The squeegee of a cleaning robot must tilt a little to follow uneven floors. It does so on this pin, which stands out backwards from a steel arm.

- Arm: an upright tab 6 mm thick, with a 9 mm hole on the pin's axis.
- Squeegee hub: turns on the pin. It has two plastic bushes with a 16 mm bore and measures 46 mm over their flanges, which are 28 mm in diameter. It must turn freely and must not slide off.
- Motion: 3° each way, slow, for the machine's life.
- Worst load: a bending moment of 38 N m at the tab, when the robot backs into a wall.
- A suction hose passes 80 mm behind the tab.
- Dirty water and detergent reach the joint.
- A dealer must be able to take the squeegee's hub off with hand tools.

One per robot, 300 a year.

I make the pin a hollow post, welded to the tab. An M8 screw through its 8.5 mm bore holds a washer against its rear end. The screw only pulls; the post takes the bending, and undoing one screw frees the hub. Screw and hub come off backwards; the hub needs 92 mm behind the tab and the screw more, so the dealer first loosens the suction hose and moves it aside.

It is turned from stainless 304L, which withstands the water and welds well; 303 is easier to machine, but cracks when welded. The outside is 15.8 mm, for 0.2 mm of play in the bushes before they are pressed in. The post stands out 46.4 mm behind the tab: the hub plus 0.4 mm of end play, so tightening the screw cannot lock the joint. A spacer sets this length while the post is welded. A loose stainless washer of 26 × 4 mm keeps the hub on. The rear end, where the hub goes on, has a 0.7 mm chamfer to lead into the bushes.

The tube's section modulus is 355 mm³, so 38 N m gives 107 MPa; 304L yields at 170 MPa or more. Clamping the post to the tab with the screw alone is too weak. An end face 14.4 mm across on a 9 mm hole stays shut only with about 15 kN of preload. A stainless M8 screw of class 70 yields at 16.5 kN, and because tightening also twists it, it can be given only about 12 kN. Such a joint opens at about 30 N m and misses the worst load by a fifth.

So the post is welded to the arm. It is 55.4 mm long, goes through a 16 mm hole in the tab and stands out 3 mm in front, with a 3 mm fillet weld all round there; 38 N m gives about 90 MPa in that weld. The front end is square for the weld, and the screw's nut bears on it. I ask the arm's designer to open the tab's hole from 9 to 16 mm. The welded joint must still be tested.

The part in build123d (millimetres):

```python
"""Pivot pin."""

import math
from build123d import *

PIN_PLAY = 0.2
END_PLAY = 0.2
PIVOT_D = 16
PIVOT_HUB = (30, 40)
PIVOT_FLANGE = 3
PIVOT_L = PIVOT_HUB[1] + 2 * (PIVOT_FLANGE + END_PLAY)
ARM_T = 6
WELD_END = 3  # stands out in front of the arm's tab, for a fillet weld all round


def rounded(line):
    """The straights and arcs of a line of (u, v, radius)."""
    p = [Vector(*row[:2]) for row in line]
    edges, at = [], p[0]
    for k in range(1, len(p) - 1):
        u, v = (p[k] - p[k - 1]).normalized(), (p[k + 1] - p[k]).normalized()
        run = max(line[k][2], 0) * math.tan(math.radians(u.get_angle(v)) / 2)
        edges.append(Edge.make_line(at, p[k] - u * run))
        at = p[k] + v * run
        if run:
            edges.append(Edge.make_tangent_arc(p[k] - u * run, u, at))
    return edges + [Edge.make_line(at, p[-1])]


def outline(*corners):
    """A flat face through corners (u, v) or (u, v, radius)."""
    rows = [(*c, 0)[:3] for c in corners]
    mid = ((rows[0][0] + rows[-1][0]) / 2, (rows[0][1] + rows[-1][1]) / 2, 0)
    face = Face(Wire(rounded([mid, *rows, mid]))).clean()
    return face if face.normal_at().Z > 0 else -face


def turned(*profile):
    """A half section (radius, z) revolved about z."""
    with BuildPart() as piece:
        with BuildSketch(Plane.XZ):
            add(outline(*profile))
        revolve(axis=Axis.Z)
    return piece.part


PIVOT_R = (PIVOT_D - PIN_PLAY) / 2
# z = 0 is the rear face of the tab; the post is of 304L, to be welded
PIVOT_PIN = [(4.25, -ARM_T - WELD_END), (PIVOT_R, -ARM_T - WELD_END), (PIVOT_R, PIVOT_L - 0.7), (PIVOT_R - 0.7, PIVOT_L), (4.25, PIVOT_L)]

result = turned(*PIVOT_PIN)
```
